A mobile robot's battery slides in through a hatch at the rear. One post at each side of the opening holds both the battery and the hatch.

- Stands on the chassis floor plate, in the 20 mm between the end of an upright 5 mm steel plate and the hatch's inner face. The upright is mild steel, part of a welded chassis.
- Hatch: 4 mm thick, held by M3 x 10 countersunk screws 20 and 91 mm above the floor plate.
- Battery: a steel tab 24 mm high and 3 mm thick, centred 55 mm above the floor plate, held by an M5 x 12 screw with a 5 mm high head. Tab and head must stay behind the hatch's inner face.
- All three screws go in from the rear, on one vertical line in the plane of the upright's outer face.
- Load: half of a 15.5 kg battery at 1.9 m/s², about 15 N.
- Room: 16 mm wide, 160 mm high.
- 240 a year.

The load is tiny, so the screws and the 20 mm gap set the shape. I saw the post from 12 x 20 mild steel bar, 120 mm long, which welds straight to the end of the upright and fills the gap to the hatch.

The battery's tab and screw head stack up to 3 + 5 = 8 mm. A notch 10 mm deep lets them sit 2 mm behind the hatch. It is 30 mm high, so the 24 mm tab has 3 mm to spare above and below. That leaves 10 mm of steel behind the notch for the M5 thread, and the 12 mm screw uses 9 of it.

The two M3 threads are blind, 8 mm deep, in the full-depth parts above and below. The notch is one milling cut, and all three holes are drilled and tapped from the same side in one jig.

The part in build123d (millimetres):

```python
"""Hatch post. The battery's tab is screwed into its notch."""

from build123d import *

HATCH_SCREW_Z = (50, 121)
FLOOR_Z = 30
HATCH_POST, POST_NOTCH = (12, 20, 120), (10, 30)
HANDLE_Z = 85
METRIC = {2.5: (0.45, 2.05, 2.9, 4.5, 2), 3: (0.5, 2.5, 3.4, 5.5, 2.5), 4: (0.7, 3.3, 4.5, 7, 3), 5: (0.8, 4.2, 5.5, 8.5, 4),
          6: (1, 5, 6.6, 10, 5), 8: (1.25, 6.8, 9, 13, 6), 12: (1.75, 10.2, 13.5, 18, 10)}
UP = (Align.CENTER, Align.CENTER, Align.MIN)
CUT = Mode.SUBTRACT


def polygon(points, plane=Plane.XY):
    return plane * Face(Wire.make_polygon(points))


def section(points, lead_in=0.0):
    """Half section of a round piece from (radius, height) corners, with its outside square corners chamfered."""
    corners = [Vector(*p) for p in points]
    turn = sum(a.cross(b).Z for a, b in zip(corners, corners[1:] + corners[:1]))
    broken = []
    for before, corner, after in zip(corners[-1:] + corners, corners, corners[1:] + corners[:1]):
        a, b = before - corner, after - corner
        if lead_in and corner.X > 0 and abs(a.dot(b)) < 1e-6 and b.cross(a).Z * turn > 0 and min(a.length, b.length) > 2.4 * lead_in:
            broken += [corner + a.normalized() * lead_in, corner + b.normalized() * lead_in]
        else:
            broken.append(corner)
    return polygon(broken, Plane.XZ)


def hole_tool(points):
    return Solid.revolve(section([(0, points[0][1]), *points, (0, points[-1][1])]), 360, Axis.Z)


def drilled(d, depth, above=0.0):
    return hole_tool([(d / 2, above), (d / 2, -depth)])


def tapped(m, depth, above=0.0):
    """A blind thread, drilled three pitches deeper."""
    pitch, core = METRIC[m][:2]
    return hole_tool([(m / 2, above), (m / 2, -depth), (core / 2, -depth), (core / 2, -depth - 3 * pitch)])


def holes(tool, places):
    add([place * tool for place in places], mode=CUT)


def facing(origin, normal, x_dir=None):
    return Plane(origin, x_dir=x_dir, z_dir=normal).location


depth, height = POST_NOTCH
with BuildPart() as p:
    Box(*HATCH_POST, align=UP)
    with Locations((0, HATCH_POST[1] / 2, HANDLE_Z - FLOOR_Z)):
        Box(HATCH_POST[0], 2 * depth, height, mode=CUT)
    holes(tapped(3, 8), [facing((0, HATCH_POST[1] / 2, z - FLOOR_Z), (0, 1, 0)) for z in HATCH_SCREW_Z])
    holes(drilled(5, HATCH_POST[1]), [facing((0, HATCH_POST[1] / 2, HANDLE_Z - FLOOR_Z), (0, 1, 0))])

result = p.part
```
